Each driven wheel of a robotic mower needs a visible outer face, 40,000 a year. The brand wants it to look like an open, spoked wheel.

Datum: the wheel's axis, with z 0 at the tread's outer edge and z positive outward. The wheel has a round recess with a flat floor at z −23. Its radius is 76.4 mm at the floor and 76.8 mm at the mouth. Three 2.9 mm screws come through the floor from behind, on a radius of 67.8 mm, 120° apart. In the middle a hub boss, 25 mm across, rises to z −7; its M4 screw must stay reachable. A 35 mm cap then snaps into a 30 mm hole with a 2.2 mm edge and covers it.

The face carries no drive load, but sees sun, mud, hose water and scrapes along walls.

This is a part for looks that has to survive outdoors, so I mould it in ASA, which holds its colour in sunlight. It is a hollow shell with walls of 2.2 mm, not a 23 mm thick disc, which would sink and cost material. Toward the pockets the walls are 2.2 to about 3 mm thick, and for that the spokes are about 22 mm wide at the front. With the same core and larger pockets, which leave the spokes 19 mm, the flanks would be only 1.0 to 1.2 mm thick, the wall round the hub 1.3 to 1.6 mm, and the bevel along the rim 1.7 to 2.1 mm. I take the difference from the pockets and not from the mould's core, as a smaller core would run out to a knife edge between slot and pocket. Under the shallow notches at the spokes' ends the front keeps 1.4 mm, which will do, as they lie 0.8 mm back from what scrapes.

Three spokes, each with a slot about 14 mm wide, stand between three large pockets. Slots and pockets run right through to the floor of the recess. They give the open look, and the mould still draws straight along the axis without slides.

The outside is 76 mm in radius at the back, which leaves 0.4 mm in the recess, and tapers by 1° toward the front. Three 6.4 mm bosses reach the recess floor and take the screws from behind, so none shows. The centre has the 30 mm hole in a sunk seat, so the cap stands only a little proud and the M4 screw can be reached.

The model, in FreeCAD:

```python
"""Wheel face."""

import math
import FreeCAD as App
import Part
from FreeCAD import Vector

THIN = 2.2  # wall; toward the pockets it is the least
DRAFT = 1.5
CORE_DRAFT = 0.6
FILLET = 1.5
ROOT = 0.8
SMALL_PILOT = 2.3
SMALL_BOSS = 6.4
UP = Vector(0, 0, 1)
DOWN = Vector(0, 0, -1)
FACE_R = 76
FACE_DEPTH = 23
POCKET = (71.5, 9.7, 19.5, 11)  # outer radius, half the spoke's width, radius at the hub, depth of the bevel; all before the wall is filled out
SPOKE_FLARE = (53, 21)  # radius where it begins, degrees at the rim
SLOT = (24, 65, 14)  # from, to, width
CAP_R = 17.5
FACE_FIXING = (66, 15.5)  # along and beside the spoke


def sin(degrees):
    return math.sin(math.radians(degrees))


def cos(degrees):
    return math.cos(math.radians(degrees))


def tan(degrees):
    return math.tan(math.radians(degrees))


def polar(radius, degrees):
    return radius * cos(degrees), radius * sin(degrees)


def outline(points, z, radius=0, inset=0):
    """A convex, counter-clockwise polygon with round corners at height z, moved inward by inset."""
    corners = [Vector(x, y, z) for x, y in points]
    marks = []
    for before, p, after in zip(corners[-1:] + corners, corners, corners[1:] + corners[:1]):
        a, b = (after - p).normalize(), (p - before).normalize()
        a, b = b, a
        corner = p + Vector(-a.y - b.y, a.x + b.x, 0) * (inset / (1 + a.dot(b)))
        r = radius - inset if radius else 0
        half = math.acos(max(-1, min(a.dot(b), 1))) / 2
        marks.append((corner - a * (r * math.tan(half)),
                      corner + (b - a).normalize() * (r * (1 / math.cos(half) - 1)),
                      corner + b * (r * math.tan(half))))
    edges = []
    for mark, following in zip(marks, marks[1:] + marks[:1]):
        if radius:
            edges.append(Part.Arc(*mark).toShape())
        edges.append(Part.LineSegment(mark[2], following[0]).toShape())
    return Part.Wire(edges)


def prism(points, start, end, radius=0, inset=0, draft=DRAFT):
    """An outline drawn at start and extruded to end, narrowing by the draft on the way."""
    ends = ((start, inset), (end, inset + abs(end - start) * tan(draft)))
    return Part.makeLoft([outline(points, at, radius, by) for at, by in ends], True, True)


def rectangle(x0, x1, y0, y1):
    return [(x0, y0), (x1, y0), (x1, y1), (x0, y1)]


def peg(at, d, length, way=UP, draft=0):
    """A round boss or hole that has diameter d where it begins and widens by the draft along its way."""
    if draft:
        return Part.makeCone(d / 2, d / 2 + length * tan(draft), length, Vector(*at), way)
    return Part.makeCylinder(d / 2, length, Vector(*at), way)


def pilot(at, d, depth, way=UP):
    """The cored hole for a screw that forms its own thread."""
    return peg(Vector(*at) - way, d + 0.1, depth + 1, way, -CORE_DRAFT)


def thrice(shape):
    """The shape at each of the three spokes."""
    return [shape.rotated(Vector(0, 0, 0), UP, 120 * k) for k in range(3)]


def one(shape):
    """The body that a chain of cuts leaves."""
    return max(shape.Solids, key=lambda s: s.Volume)


def less(solid, *tools):
    """The solid after each tool, or list of tools, in turn is taken from it."""
    for tool in tools:
        solid = one(solid.cut(tool))
    return solid


def middle(edge):
    return edge.discretize(3)[1]


def rounded(solid, radius, where):
    """The solid with a blend on each edge whose middle passes the test."""
    return one(solid.makeFillet(radius, [e for e in solid.Edges if where(middle(e))]))


def sharp_edges(shape, where):
    """The edges whose middle passes the test, and where the surface folds outward by 30 degrees or more."""
    edges = []
    for edge in shape.Edges:
        if edge.Degenerated:
            continue
        p = middle(edge)
        if not where(p):
            continue
        normals = [f.normalAt(*f.Surface.parameter(p)) for f in shape.ancestorsOfType(edge, Part.Face)]
        if normals[0].cross(normals[-1]).Length > sin(30):
            # square to the fold's bisector there is material only beside an inside corner
            beside = p + (normals[0] - normals[-1]) * 0.02
            if not shape.isInside(beside, 1e-6, False):
                edges.append(edge)
    return edges


def eased(solid, radius, where):
    """The solid with its outside corners rounded; taken from a piece, it leaves blends in the inside corners."""
    return one(solid.makeFillet(radius, sharp_edges(solid, where)))


def pocket(depth, z):
    """One of the three pockets, between the spokes at 0 and 120 degrees, at height z."""
    outer, half, hub, bevel = POCKET
    sunk = min(-z, bevel) + max(-z - bevel, 0) * 0.06 - depth * (1.4 if z > -bevel else 1.1)
    fill = THIN - depth  # makes the visible pocket smaller, but not the core, so that a full wall is left between them
    outer, half, hub = outer - sunk, half + sunk * 0.45 + fill * 0.5, hub + sunk * 0.65 + fill * 0.3
    knee, flare = SPOKE_FLARE[0] - sunk * 0.6, SPOKE_FLARE[1] + sunk * 0.75
    z += fill * 0.32  # the same for the bevel

    # centres of the round corners at the hub, the knee and the rim
    r = 4 + depth
    bend = Vector(knee, half, 0)
    along = (Vector(*polar(outer, flare), 0) - bend).normalize()
    across = Vector(-along.y, along.x, 0)
    beside = Vector(0, 1, 0)
    away = bend.dot(across) + r
    at_hub = Vector(math.sqrt((hub + r) ** 2 - (half + r) ** 2), half + r, 0)
    at_knee = bend + (beside + across) * (r / (1 + beside.dot(across)))
    at_rim = across * away + along * math.sqrt((outer - r) ** 2 - away ** 2)

    lift = Vector(0, 0, z)
    side = []
    for first, centre, last in ((at_hub * (hub / (hub + r)), at_hub, at_hub - beside * r),
                                (at_knee - beside * r, at_knee, at_knee - across * r),
                                (at_rim - across * r, at_rim, at_rim * (outer / (outer - r)))):
        between = centre + ((first + last) * 0.5 - centre).normalize() * r
        side.append([first + lift, between + lift, last + lift])
    other = [[Vector(p.x * cos(120) + p.y * sin(120), p.x * sin(120) - p.y * cos(120), z) for p in arc[::-1]]
             for arc in side[::-1]]
    arcs = side + other
    bows = {2: Vector(*polar(outer, 60), z), 5: Vector(*polar(hub, 60), z)}
    edges = []
    for i, arc in enumerate(arcs):
        following = arcs[(i + 1) % 6][0]
        edges.append(Part.Arc(*arc).toShape())
        if i in bows:
            edges.append(Part.Arc(arc[2], bows[i], following).toShape())
        else:
            edges.append(Part.LineSegment(arc[2], following).toShape())
    return Part.Wire(edges)


def face_body(depth=0):
    """The wheel's face as a solid, so deep inside its outer face; a wall deep it is the hollow, whose corners are round."""
    start, end, width = SLOT
    hollow = Part.makeLoft([pocket(depth, z) for z in (-FACE_DEPTH - 3, -POCKET[3], 1)], True, True)
    slot = prism(rectangle(start, end, -width / 2, width / 2), 1, -FACE_DEPTH - 3, width / 2 - 0.2, -depth, 1.5)
    seat = Part.makeCone(CAP_R + 0.4 + depth * 0.6, CAP_R + 0.45 + depth * 0.6, 3 + depth, Vector(0, 0, -1 - depth))
    body = less(peg((0, 0, 0.4 - depth), 2 * (FACE_R - 0.4 - depth), FACE_DEPTH + 1.4, DOWN, 1), thrice(slot))
    if depth == THIN:
        body = eased(body, THIN / 2, lambda p: p.z > -THIN)
        hollow = rounded(hollow, FILLET, lambda p: abs(p.z + POCKET[3]) < 0.01)
    return less(body, seat, thrice(hollow))


def face_fixings():
    x, y = FACE_FIXING
    return [polar(math.hypot(x, y), math.degrees(math.atan2(y, x)) + 120 * k) for k in range(3)]


notch = prism([(SLOT[1] - 3.5, -7.5), (FACE_R + 3, -19), (FACE_R + 3, 19), (SLOT[1] - 3.5, 7.5)], -0.4, 1, draft=-30)
face = face_body()
core = eased(face_body(THIN), ROOT, lambda p: p.z > -THIN - 1 and math.hypot(p.x, p.y) > SPOKE_FLARE[0] + 2)
face = face.cut([core, peg((0, 0, -FACE_DEPTH), 200, 10, DOWN), peg((0, 0, 0), 2 * CAP_R - 5, 6, DOWN)])
face = face.cut(thrice(notch))
face = face.fuse([peg((x, y, -FACE_DEPTH), SMALL_BOSS, FACE_DEPTH - 1.2, UP, CORE_DRAFT) for x, y in face_fixings()]).removeSplitter()
face = face.cut([pilot((x, y, -FACE_DEPTH), SMALL_PILOT, FACE_DEPTH - 2.5) for x, y in face_fixings()])

result = face
Part.show(result)
```
